Outrunner motor, 42 magnets of alternating polarity: we need the ring that holds them, closes their magnetic path and joins them to the bell.

Heights run down from the underside of the bell's plate, which is 88.5 mm across. The bell has a spigot of 85.46 mm down to 2.5. The magnets form a ring 85.44 mm outside, from 3.5 to 23.5. The fixed base begins at 26.5 and must not be touched. A spray disc of 92 mm lies above the bell; stay under its shelter.

Reckon with a mean field of 0.8 T over the magnets' pitch, 4,000 rpm and 5 N m. Mist and rinse water reach the outside. Mass counts, since it flies. Make 6,000 a year.

The path needs a magnetic metal, so the ring is mild steel, turned from seamless tube in one chucking to keep bore and rim concentric.

Wall thickness trades flux against mass. The pitch is π x 85.5 / 42 = 6.4 mm, and half of each pole's flux returns each way: 0.8 x 3.2 / 1.5 = 1.7 T in a 1.5 mm wall. That is near the steel's saturation, so a thinner wall would cost torque. The motor's torque remains to be tested.

The bore is 85.5 mm, which leaves a few hundredths for adhesive round magnets and spigot. The outside is 88.5 mm, flush with the bell.

The ring is 25 mm long. It covers the magnets with 1.5 mm to spare below and stays 1.5 mm clear of the base. A 0.5 mm chamfer at the top of the bore leads it over the spigot. Paint protects the steel, but the bore is masked, since a coat would fill the gap of 0.02 to 0.03 mm a side; a film of the adhesive covers it instead.

CAD program (CadQuery, mm):

```python
"""Flux ring. z runs up, and the underside of the bell's plate lies at z = 68.5."""

import cadquery as cq

RING_D, RING_BORE, RING_Z = 88.5, 85.5, 43.5
BELL_PLATE = 68.5

r, bore = RING_D / 2, RING_BORE / 2

result = (
    cq.Workplane("XZ")
    .polyline([(bore, RING_Z), (r, RING_Z), (r, BELL_PLATE), (bore + 0.5, BELL_PLATE), (bore, BELL_PLATE - 0.5)])
    .close()
    .revolve(360, (0, 0, 0), (0, 1, 0))
)
```
